This part closes the open side of a drive cage in a server blade, and holds the front end of the blade's removable cover.

Datum: x from the blade's floor side, y from the front edge of its sheet-metal tray, 9 mm behind the bezel's face, z from the blade's bottom.

- Lies on wall edges at x = 49 and may not pass x = 50 itself. The top wall's inner face is at z = 381. A skirt covers the side up to z = 7.2.
- Divider tabs, 8 x 0.8 mm: at z = 13.6, 173.6, 208.4 and 368.4, y = 17.5, 50.5 and 91.5, from dividers ending at x = 49; at z = 91, 96.2, 285.8 and 291, y = 37.5 and 73.5, from dividers ending at x = 48.4.
- A foam seal needs a flat outer face from y = 2 to 12.5.
- The cover's lips slide under the rear edge from y = 97.5 back.
- The cover's latch has a barb 7.2 mm wide at z = 191, y = 109.1 to 113, rising from x = 46.2 to 48.3. It needs a catch good for 10 N. There the cover's underside is at x = 49.
- 30,000 a year.

The lid is 1.0 mm galvanised steel from a progressive die, which fills the millimetre between the wall edges and the blade's limit.

The inner dividers end 0.6 mm lower than the outer ones. So I sink two panels, 79 x 140 mm, by 0.6 mm to meet them, and these also stiffen the flat sheet. They leave the front strip flat for the seal and the rear edge flat for the cover's lips. Twenty slots take the divider tabs, which are staked.

Along the top, three tabs fold down 0.1 mm inside the wall, so that the seam is lapped. At the bottom the lid stops 0.2 mm above the skirt.

For the latch, a tongue 22 mm wide runs back from the rear edge and steps down 2.5 mm, which takes it under the cover. Its 5 x 8 mm window takes the barb with 0.4 mm a side. The sheet also has sixteen 4.5 mm holes.

The model, in CadQuery:

```python
"""Cage lid."""

from math import radians, tan
import cadquery as cq

WIDTH, HEIGHT, T, BEND_R = 50, 382, 1, 1
MID = HEIGHT / 2
LID_X = WIDTH - T
SKIRT_H = 7.2
LID_END = 101.5
BAY_Z = [MID + z for z in (-138.7, -56.1, 56.1, 138.7)]
BAY_HALF = 38.7
OUTER_Z = [z + (-1, 1)[i % 2] * BAY_HALF for i, z in enumerate(BAY_Z)]
INNER_Z = [z - (-1, 1)[i % 2] * BAY_HALF for i, z in enumerate(BAY_Z)]
OUTER_TABS, INNER_TABS, TAB_W = (17.5, 50.5, 91.5), (37.5, 73.5), 8
PAIR_Z = [(BAY_Z[0] + BAY_Z[1]) / 2, (BAY_Z[2] + BAY_Z[3]) / 2]
PANELS, PANEL_SIZE, PANEL_R, PANEL_H = [(55, z + 4) for z in PAIR_Z], (79, 140), 4, 0.6
LID_HOLES = [(y, z + dz) for z in PAIR_Z for ys, zs in (((29.7, 82.7), (-73, 84.7)), ((24.5, 86.3), (-9.8, 9.8))) for y in ys for dz in zs]
LID_TABS = [(12, 27.5), (38.5, 63.5), (76.5, 95)]
CATCH_X, CATCH_Y, CATCH_R = 46.5, (108.5, 113.5), 11


def side(x):
    """Workplane in y, z; it looks toward +x."""
    return cq.Workplane("YZ", origin=(x, 0, 0))


TAB_SLOTS = [(y, z) for ys, zs in ((OUTER_TABS, OUTER_Z), (INNER_TABS, INNER_Z)) for y in ys for z in zs]

tab_z = HEIGHT - T - 0.1
lid_z = SKIRT_H + 0.2
lid = (
    side(LID_X)
    .moveTo(LID_END / 2, (lid_z + HEIGHT) / 2)
    .rect(LID_END, HEIGHT - lid_z)
    .extrude(T)
    .edges("|X")
    .fillet(0.6)
)

for a, b in LID_TABS:
    notch = side(LID_X).moveTo(a - 1.5, tab_z - 3).lineTo(b + 1.5, tab_z - 3).lineTo(b + 1.5, HEIGHT).lineTo(a - 1.5, HEIGHT).close().extrude(T)
    tab = (
        cq.Workplane("XZ", origin=(0, a, 0))
        .moveTo(WIDTH, tab_z - 3)
        .lineTo(WIDTH, tab_z - T - BEND_R)
        .tangentArcPoint((LID_X - BEND_R, tab_z), relative=False)
        .lineTo(43.5, tab_z)
        .lineTo(43.5, tab_z - T)
        .lineTo(LID_X - BEND_R, tab_z - T)
        .tangentArcPoint((LID_X, tab_z - T - BEND_R), relative=False)
        .lineTo(LID_X, tab_z - 3)
        .close()
        .extrude(a - b)
    )
    lid = lid.cut(notch).union(tab)

# Joggled tongue, in whose window the cover's latch catches
drop = LID_X - CATCH_X
miter = T / 2 * tan(radians(22.5))
bend_y = LID_END + 0.7
outer_1, inner_1 = (WIDTH, bend_y + miter), (LID_X, bend_y - miter)
inner_2, outer_2 = (CATCH_X + T, bend_y + drop + miter), (CATCH_X, bend_y + drop - miter)


def bend(corner):
    return cq.selectors.NearestToPointSelector((*corner, MID))


tongue = (
    cq.Workplane("XY", origin=(0, 0, MID - CATCH_R))
    .polyline([
        (WIDTH, LID_END - 1), outer_1, inner_2, (CATCH_X + T, 118),
        (CATCH_X, 118), outer_2, inner_1, (LID_X, LID_END - 1),
    ])
    .close()
    .extrude(2 * CATCH_R)
    .edges(bend(outer_1) + bend(outer_2))
    .fillet(BEND_R + T)
    .edges(bend(inner_1) + bend(inner_2))
    .fillet(BEND_R)
)
tip = (
    side(CATCH_X)
    .moveTo(113, MID)
    .rect(12, 2 * CATCH_R)
    .extrude(T)
    .cut(side(CATCH_X).moveTo(106.9, MID).circle(CATCH_R - 0.01).extrude(T))
)
window = (
    side(CATCH_X)
    .moveTo(sum(CATCH_Y) / 2, MID)
    .rect(CATCH_Y[1] - CATCH_Y[0], 8)
    .extrude(T)
    .edges("|X")
    .fillet(0.6)
)
lid = lid.union(tongue.cut(tip).cut(window))

# Panels pressed inward, with 45 degree flanks
panels = (
    side(LID_X - PANEL_H)
    .pushPoints(PANELS)
    .rect(*(s + 2 * PANEL_H for s in PANEL_SIZE))
    .extrude(T + PANEL_H)
    .edges("|X")
    .fillet(PANEL_R + PANEL_H)
    .faces("<X")
    .edges()
    .chamfer(PANEL_H)
)
lid = lid.union(panels).cut(panels.translate((T, 0, 0)))

lid = lid.cut(side(WIDTH).pushPoints(TAB_SLOTS).rect(TAB_W + 0.3, 1).extrude(-2))
lid = lid.cut(side(WIDTH).pushPoints(LID_HOLES).circle(4.5 / 2).extrude(-2))

result = lid
```
